- Hangs three roller pumps under a horizontal sheet-metal partition, so that each can be taken out toward the rear.
- Datum: the partition's underside and the middle pump's axis. The axes run front to rear, 52 mm below the partition and 68 mm apart.
- Each pump has a flange of 56 x 68 mm that seats from the rear, with M3 screw holes 29 mm above and below its axis. The 42.3 mm square motor passes through to the front.
- Weight: about 0.45 kg a pump, centred about 10 mm in front of the flange.
- A user pushes with perhaps 30 N when fitting a pump.
- Below, a drip tray begins 108 mm under the partition.
- Drips of saline. 30 a year.

Three pumps on one plate share their alignment and need one bend. The piece is an angle of 2 mm 5052, which bends without cracking at a 2 mm inside radius; it is laser-cut, bent once and powder coated.

The upright face is 200 x 90 mm. Its three windows are 44 mm square, so a motor passes with 0.85 mm to spare on each side, and 24 mm of sheet stand between them. Holes above and below each window take M3 clinch nuts: a hex key reaches the pumps' screws from the rear.

The lip turns forward by 21 mm, over the motors. Its three fixings lie 14 mm in front of the rear face, so the pumps hang close under them. A 30 N push at one pump's axis, if only 68 mm of the fold carry it, bends the sheet there by 30 x 52 / 45 mm³ = 35 MPa. The lower edge ends 18 mm above the tray.

The part in CadQuery (millimetres):

```python
"""Pump plate. Hangs from the partition, between the hoses and their motors.

The origin lies 124 below the partition's underside, 224 in front of the plate's rear face and, seen from the front,
28 to the left of the middle pump's axis; y points to the rear, z upward."""

import cadquery as cq

SIDES = (1, -1)
CLINCH_HOLE = 4.2  # M3 self-clinching nut
SHEET = 2
PARTITION_Z = 124
EAR = 29
PUMP_WINDOW = 44
PUMP_XS = [28 + 68 * k for k in (-1, 0, 1)]
PUMP_Y = 224
PUMP_Z = 72
PUMP_PLATE_X, PUMP_PLATE_Z, PUMP_PLATE_LIP = (PUMP_XS[0] - 32, PUMP_XS[-1] + 32), 34, 21
PUMP_EARS = [(x, PUMP_Z + s * EAR) for x in PUMP_XS for s in SIDES]
PUMP_PLATE_SCREWS = [(x, PUMP_Y - 14) for x in PUMP_XS]


def pump_cutouts():
    rear = cq.Workplane("XZ", origin=(0, PUMP_Y, 0))
    windows = (
        rear.pushPoints([(x, PUMP_Z) for x in PUMP_XS])
        .rect(PUMP_WINDOW, PUMP_WINDOW)
        .extrude(SHEET)
        .edges("|Y")
        .fillet(2)
    )
    ears = cq.Workplane("XZ", origin=(0, PUMP_Y, 0)).pushPoints(PUMP_EARS).circle(CLINCH_HOLE / 2).extrude(SHEET)
    return windows.union(ears)


front, under = PUMP_Y - SHEET, PARTITION_Z - SHEET
plate = (
    cq.Workplane("YZ", origin=(PUMP_PLATE_X[0], 0, 0))
    .moveTo(PUMP_Y - PUMP_PLATE_LIP, under)
    .lineTo(front - SHEET, under)
    .tangentArcPoint((front, under - SHEET), relative=False)
    .lineTo(front, PUMP_PLATE_Z)
    .lineTo(PUMP_Y, PUMP_PLATE_Z)
    .lineTo(PUMP_Y, PARTITION_Z - 2 * SHEET)
    .tangentArcPoint((PUMP_Y - 2 * SHEET, PARTITION_Z), relative=False)
    .lineTo(PUMP_Y - PUMP_PLATE_LIP, PARTITION_Z)
    .close()
    .extrude(PUMP_PLATE_X[1] - PUMP_PLATE_X[0])
)
screw_holes = (
    cq.Workplane("XY", origin=(0, 0, under))
    .pushPoints(PUMP_PLATE_SCREWS)
    .circle(CLINCH_HOLE / 2)
    .extrude(SHEET)
)

result = plate.cut(pump_cutouts()).cut(screw_holes)
```
